A vacuum frame lifts sheet blanks with eight suction cups. Each cup hangs from a bar on this piece, which also carries the suction. Height zero is the bar's underside.

- Bar: 45 mm high, with a 10.2 mm hole through it. A 2 mm washer, 20 mm across, lies on each side.
- Above: a cap nut with an M10×1 female thread, seated at 47, clamps the piece to the bar. It feeds a 4 mm tube.
- Below: the cup's boss face is at −47, with an M10×1 female thread.
- Both threads are 10.5 mm deep, with a 3 mm rubber ring on the floor that must be squeezed to 2.5 mm.
- Load: 150 N of suction, and 100 N sideways at the cup's lip, at −69, in an emergency stop.
- Oil mist and condensation inside and out.

2,400 a year.

Both ends must press a 3 mm ring to 2.5 mm in a 10.5 mm socket, so each enters by 8 mm. That makes the piece 110 mm long, from −55 to 55.

Stainless 303 resists the condensate without plating inside a narrow bore, and it turns freely, which counts at 2,400 a year. A 5 mm bore runs right through, wider than the 4 mm tube it feeds.

A 14 mm body between −47 and −2 gives two shoulders. The upper one clamps the bar through its washer, and the lower one sets the cup's height. The upper thread starts 2 mm inside the bar, so the nut can always close fully.

Sideways, 100 N acts 67 mm below the upper shoulder. The 10 mm shank there, with its 5 mm bore, sees 6,700 / 92 = 73 MPa. A relief 8.4 mm across lets the lower thread run out, so the cup seats against its shoulder; bending there is about 43 MPa.

CAD program (OpenSCAD, mm):

```openscad
// Stem.

$fn = 96;

PROFILE = 45;
STEM_D = 14;
STEM_THREAD = 10;
STEM_BORE = 5;
STEM_DROP = 47;
STEM_STUB = 8;
STEM_WASHER = [20, 10.5, 2];
STEM_TOP = PROFILE + STEM_WASHER[2] + STEM_STUB;
STEM_END = -STEM_DROP - STEM_STUB;
STEM_RELIEF = [8.4, 2];
THREAD_CHAMFER = 0.7;
LOWER_CHAMFER = 0.4;
UPPER_CHAMFER = 0.3;

// Half section: radius, height
STEM = [
    [STEM_BORE / 2, STEM_END],
    [STEM_THREAD / 2 - THREAD_CHAMFER, STEM_END],
    [STEM_THREAD / 2, STEM_END + THREAD_CHAMFER],
    // thread relief under the shoulder
    [STEM_THREAD / 2, -STEM_DROP - STEM_RELIEF[1]],
    [STEM_RELIEF[0] / 2, -STEM_DROP - STEM_RELIEF[1]],
    [STEM_RELIEF[0] / 2, -STEM_DROP],
    // body
    [STEM_D / 2 - LOWER_CHAMFER, -STEM_DROP],
    [STEM_D / 2, -STEM_DROP + LOWER_CHAMFER],
    [STEM_D / 2, -STEM_WASHER[2] - UPPER_CHAMFER],
    [STEM_D / 2 - UPPER_CHAMFER, -STEM_WASHER[2]],
    // upper thread
    [STEM_THREAD / 2, -STEM_WASHER[2]],
    [STEM_THREAD / 2, STEM_TOP - THREAD_CHAMFER],
    [STEM_THREAD / 2 - THREAD_CHAMFER, STEM_TOP],
    [STEM_BORE / 2, STEM_TOP],
];

module stem() {
    rotate_extrude()
        polygon(STEM);
}

stem();
```
